Design the piece that closes the rear of a servo motor's body, locates the shaft's rear bearing and carries the encoder, for 50,000 motors a year. The body is 60 mm square, with its corners cut back to 4.8 mm from the axes of the M5 mounting screws on a 70 mm circle. Angles run from the cable side, anticlockwise as seen from behind. From the body's end face, rearward: the body's bore is 53.92 mm and is sealed to IP55 by a 52 × 1 mm O-ring; a 10 × 30 × 9 bearing sits from 0.5 to 9.5 mm, carrying 114 N radially and up to 158 N rearward, and a 44 mm plate clamps it from the front with two M3 countersunk screws at radius 19, 0° and 180°; the encoder bolts on at 11.5 mm with M3 screws at radius 21, 120° and 300°, needs a 24 mm centring hole, and has a cable-shield screw at 240°. On a 60 mm circle, four M3 × 80 screws at 30° either side of the cable axis clamp it to the motor with their heads seated at 2 mm, four M3 cover screws enter at 60° either side, a flat gasket seals on the rim, and a 2 mm dowel stands 2.5 mm out of the body at radius 29.3, 20°.

Bearing, encoder and body must share one axis, so the bracket is die-cast in A380 and all its round seats are turned.

- The bearing's seat is 30.01 mm. A ledge 2 mm thick behind it takes the 158 N. The ring stands 0.2 mm out of the seat in front, so the plate clamps the bearing and not the bracket.
- The 24 mm hole in the ledge centres the encoder and clears the circlip.
- A 53.89 mm spigot with an O-ring groove enters the body.
- Six pockets between ribs 7 mm wide keep the boss from being a solid lump. Five of the ribs carry a screw: two for the plate, two for the encoder and one for the shield.
- The rim is 5.2 mm thick, which is also the cover screws' thread length.
- The long screws' heads sit in bores 3.2 mm deep, 0.2 mm below the rim, so the gasket can pass over them.
- The outside is painted.

The model, in CadQuery:

```python
"""Rear bracket."""

import math
import cadquery as cq

LEAD_IN = 0.5  # chamfer at the mouth of the bearing's seat
STOCK = 0.5  # left on cast faces that are turned
ROOT_R = 0.6  # inside corners of die castings
DRAFT = 1  # degrees; the outer walls of rim and boss have twice this
CORE_DRAFT = 3  # degrees, on the cores of die castings
M3 = 3
M3_CLEAR = 3.4
FRAME = 60
MOUNT_PCD = 70
RELIEF = 4.8  # from a mounting hole's axis to the flanks of its corner relief
RELIEF_R = 4
LEDGE_LEAN, WALL_LEAN = 5, 22  # the two flanks of a relief
EDGE_R = 0.6
SCREW_PCD = 60
FRAME_SCREW_ANGLES = (30, 150, 210, 330)
COVER_SCREW_ANGLES = (60, 120, 240, 300)
SPIGOT_H, SPIGOT_PLAY, SPIGOT_EDGE = 3, 0.03, 0.3
SEAL_LAND, SEAL_GROOVE_W, SEAL_GROOVE_H = 0.8, 1.3, 0.75  # the cord is squeezed 23% and fills 79% of the groove
DOWEL_R = 29.3
DOWEL_ANGLE = 20
DOWEL_HOLE = 2.2
DOWEL_HOLE_L = 3
REAR_BEARING = (10, 30, 9, 16.4)  # 6200-2RZ
REAR_BEARING_Z = 80.5
SEAT_FIT = 0.01
CIRCLIP_Z = REAR_BEARING_Z + REAR_BEARING[2]
CORE_D = 54
BRACKET_Z = 80
SHRINK_FIT = 0.08
REAR_BORE = CORE_D - SHRINK_FIT
SPIGOT_D = REAR_BORE - SPIGOT_PLAY
BRACKET_INSET, BRACKET_T = 0.3, 5.2
SPIGOT_ID = 48
BOSS_D, BOSS_Z, BOSS_TURNED_H, BOSS_HOLE, BOSS_HOLE_EDGE = 48, 91.5, 5.3, 24, 0.3
BRACKET_POCKET_IN, BRACKET_POCKET_OUT, BRACKET_POCKET_Z, BRACKET_RIB = 17.3, 21.2, 88, 7
HEAD_BORE_D, HEAD_BORE_H = 5.8, 3.2
PLATE_SCREW_R = 19
PLATE_SINK = 6.8
PLATE_NIP = 0.2  # the bearing stands out of its seat, so that the plate clamps it
BOSS_SCREW_R, BOSS_THREAD_L, BOSS_DRILL_L = 21, 7, 8.5
PLATE_ANGLES, BOLT_ANGLES, SHIELD_ANGLE = (0, 180), (120, 300), 240


def tan(degrees):
    return math.tan(math.radians(degrees))


def polar(radius, degrees):
    """The point at a radius and an angle."""
    return (radius * math.cos(math.radians(degrees)), radius * math.sin(math.radians(degrees)))


MOUNT = polar(MOUNT_PCD / 2, 45)[0]
FRAME_SCREWS = [polar(SCREW_PCD / 2, a) for a in FRAME_SCREW_ANGLES]
COVER_SCREWS = [polar(SCREW_PCD / 2, a) for a in COVER_SCREW_ANGLES]
PLATE_SCREWS = [polar(PLATE_SCREW_R, a) for a in PLATE_ANGLES]
CUP_BOLTS = [polar(BOSS_SCREW_R, a) for a in BOLT_ANGLES]
LUG_SCREW = polar(BOSS_SCREW_R, SHIELD_ANGLE)
DOWEL = polar(DOWEL_R, DOWEL_ANGLE)


def rounded(corners):
    """A polygon from corners (x, y) or (x, y, radius)."""
    points = [c[:2] for c in corners]
    shape = cq.Sketch().polygon(points + points[:1])
    for x, y, radius in (c for c in corners if len(c) > 2):
        shape.reset().vertices(cq.selectors.NearestToPointSelector((x, y, 0))).fillet(radius)
    return shape.reset()


def half_section(corners):
    """The section of a round piece, from corners (radius, z)."""
    return cq.Workplane("XZ").placeSketch(rounded(corners))


def outline(inset=0.0):
    """The motor's section: a square whose corners are relieved for the mounting screws."""
    side, reach = FRAME / 2 - inset, RELIEF + inset
    ledge, wall = polar(1, 90 - LEDGE_LEAN), polar(1, WALL_LEAN)
    out, cross = side - MOUNT, wall[0] * ledge[1] - wall[1] * ledge[0]
    quarter = [
        (side, MOUNT - (reach + out * ledge[0]) / ledge[1], EDGE_R),
        (MOUNT - reach * (ledge[1] - wall[1]) / cross, MOUNT - reach * (wall[0] - ledge[0]) / cross, RELIEF_R + inset),
        (MOUNT - (reach + out * wall[1]) / wall[0], side, EDGE_R),
    ]
    half = quarter + [(-x, y, r) for x, y, r in reversed(quarter)]
    return rounded(half + [(-x, -y, r) for x, y, r in half])


def kidneys(inner, outer, count, rib):
    """Pockets in a ring, between an even count of radial ribs of which the first lies on +x."""
    pockets = cq.Sketch().circle(outer).circle(inner, mode="s")
    for i in range(count // 2):
        pockets.rect(3 * outer, rib, angle=i * 360 / count, mode="s")
    return pockets.vertices().fillet(1.5).reset()


def drilled(d, depth):
    """A blind hole that goes up from z = 0 and ends in the drill's point."""
    return half_section([(0, 0), (d / 2, 0), (d / 2, depth), (0, depth + d / 2 / tan(59))]).revolve()


def spigot_side(d, end):
    """Corners (radius, z) of a spigot with its O-ring's groove, from its end at z = end up to its shoulder."""
    r, root = d / 2, d / 2 - SEAL_GROOVE_H
    side = [(r - SPIGOT_EDGE, 0), (r, SPIGOT_EDGE), (r, SEAL_LAND), (root, SEAL_LAND), (root, SEAL_LAND + SEAL_GROOVE_W), (r, SEAL_LAND + SEAL_GROOVE_W), (r, SPIGOT_H)]
    return [(radius, end + z) for radius, z in side]


BOSS_H, PLATE_SEAT, BEARING_FLOOR = BOSS_Z - BRACKET_Z, REAR_BEARING_Z + PLATE_NIP - BRACKET_Z, CIRCLIP_Z - BRACKET_Z


def bracket_casting():
    face, nose, top, seat, floor = -STOCK, -SPIGOT_H - STOCK, BOSS_H + STOCK, PLATE_SEAT - STOCK, BEARING_FLOOR - STOCK
    spigot, boss, recess, bore, hole, slope = SPIGOT_D / 2 + STOCK, BOSS_D / 2 + STOCK, SPIGOT_ID / 2 - 0.3, REAR_BEARING[1] / 2 - 0.3, BOSS_HOLE / 2 - 0.3, tan(CORE_DRAFT)
    outside = [(0, nose), (spigot - 0.2, nose), (spigot, face, ROOT_R), (spigot + 1, face), (spigot + 1, BRACKET_T), (boss, BRACKET_T, ROOT_R), (boss - (top - BRACKET_T) * tan(2 * DRAFT), top), (0, top)]
    inside = [(0, nose), (recess, nose), (recess - 0.2, seat, 0.5), (bore, seat), (bore - (floor - seat) * slope, floor, 0.8), (hole, floor), (hole - (top - floor) * slope, top), (0, top)]
    pocket_floor = BRACKET_POCKET_Z - BRACKET_Z
    pockets = (
        cq.Workplane("XY", origin=(0, 0, seat))
        .placeSketch(kidneys(BRACKET_POCKET_IN, BRACKET_POCKET_OUT, 6, BRACKET_RIB))
        .extrude(pocket_floor - seat, taper=CORE_DRAFT)
    )
    return (
        cq.Workplane("XY", origin=(0, 0, face))
        .placeSketch(outline(BRACKET_INSET - 0.1))
        .extrude(BRACKET_T - face, taper=2 * DRAFT)
        .union(half_section(outside).revolve())
        .cut(half_section(inside).revolve())
        .cut(pockets)
        .edges()
        .filter(lambda e: abs(e.Center().z - pocket_floor) < 0.01)
        .fillet(0.8)
    )


boss, recess, bore, hole = BOSS_D / 2, SPIGOT_ID / 2, (REAR_BEARING[1] + SEAT_FIT) / 2, BOSS_HOLE / 2
dowel_hole = drilled(DOWEL_HOLE, DOWEL_HOLE_L)
outside = [(recess, -SPIGOT_H), *spigot_side(SPIGOT_D, -SPIGOT_H), (FRAME, 0), (FRAME, BOSS_H - BOSS_TURNED_H), (boss, BOSS_H - BOSS_TURNED_H), (boss, BOSS_H)]
inside = [(hole + BOSS_HOLE_EDGE, BOSS_H), (hole, BOSS_H - BOSS_HOLE_EDGE), (hole, BEARING_FLOOR), (bore, BEARING_FLOOR), (bore, PLATE_SEAT + LEAD_IN), (bore + LEAD_IN, PLATE_SEAT), (recess, PLATE_SEAT)]
bracket = (
    bracket_casting()
    .intersect(half_section(outside + inside).revolve())
    .cut(dowel_hole.translate((*DOWEL, 0)))
    .copyWorkplane(cq.Workplane("XY", origin=(0, 0, BRACKET_T)))
    .pushPoints(FRAME_SCREWS)
    .cboreHole(M3_CLEAR, HEAD_BORE_D, HEAD_BORE_H)
    .pushPoints(COVER_SCREWS)
    .hole(M3)
    .copyWorkplane(cq.Workplane("XY", origin=(0, 0, BOSS_H)))
    .pushPoints(PLATE_SCREWS)
    .cskHole(M3_CLEAR, PLATE_SINK, 90)
    .pushPoints([*CUP_BOLTS, LUG_SCREW])
    .hole(M3, BOSS_THREAD_L)
    .pushPoints([*CUP_BOLTS, LUG_SCREW])
    .hole(M3 - 0.5, BOSS_DRILL_L)
)

result = bracket
```
